A welding robot stands on a pedestal, and this piece carries it between a 600 mm square floor plate and a 340 mm square top plate, whose facing sides are 452 mm apart. From the vertical centre line, the top plate has M16 holes at (±130, ±130) mm and 10 mm dowel holes at (±95, 130), which must stay open. In a hard stop the robot tips the pedestal with about 2,000 N m. Its wrist works 1,425 mm out and should move by no more than about 0.1 mm through this piece's bending. Indoor workshop, 200 a year.

Stiffness decides here. I take hot-finished S235 square tube, 220 mm with a 10 mm wall, sawn square to 452 mm and welded to both plates. Its second moment is about 6.05 × 10⁷ mm⁴. Under 2,000 N m the top tilts by 2 × 10⁶ × 452 / (210,000 × 6.05 × 10⁷) = 0.000071 rad, or 0.10 mm at the wrist. The stress is under 4 MPa when the robot tips it over a side, and about 5 MPa over a corner, which lies 149 mm out. A 160 mm tube with the same wall would be strong enough too, but would tilt about 2.8 times as far.

The dowel holes stop me from going wider: their edges lie at 125 mm and the tube's face at 110, which leaves 15 mm for the weld. The M16 holes sit off the rounded corners, 26 mm clear. The tube weighs about 29 kg and needs only two saw cuts before it is welded. At 240 mm with an 8 mm wall it would be 3 kg lighter and slightly stiffer, but that is not a usual stock size: square tube steps from 220 to 250 mm, and 250 would reach the edges of the dowel holes.

The part in CadQuery (millimetres):

```python
"""Column."""

import cadquery as cq

PEDESTAL_HEIGHT = 490
PLATE_THICKNESS = 20
TOP_THICKNESS = 18  # faced after welding, and left bare under the base
COLUMN, COLUMN_CORNER = 220, 15  # hot-finished stock tube; the next size, 250, would reach the dowel holes
COLUMN_WALL = 10
COLUMN_LENGTH = PEDESTAL_HEIGHT - PLATE_THICKNESS - TOP_THICKNESS

bore = (
    cq.Workplane("XY")
    .rect(COLUMN - 2 * COLUMN_WALL, COLUMN - 2 * COLUMN_WALL)
    .extrude(COLUMN_LENGTH)
    .edges("|Z")
    .fillet(COLUMN_CORNER - COLUMN_WALL)
)

column = (
    cq.Workplane("XY")
    .rect(COLUMN, COLUMN)
    .extrude(COLUMN_LENGTH)
    .edges("|Z")
    .fillet(COLUMN_CORNER)
    .cut(bore)
)

result = column
```
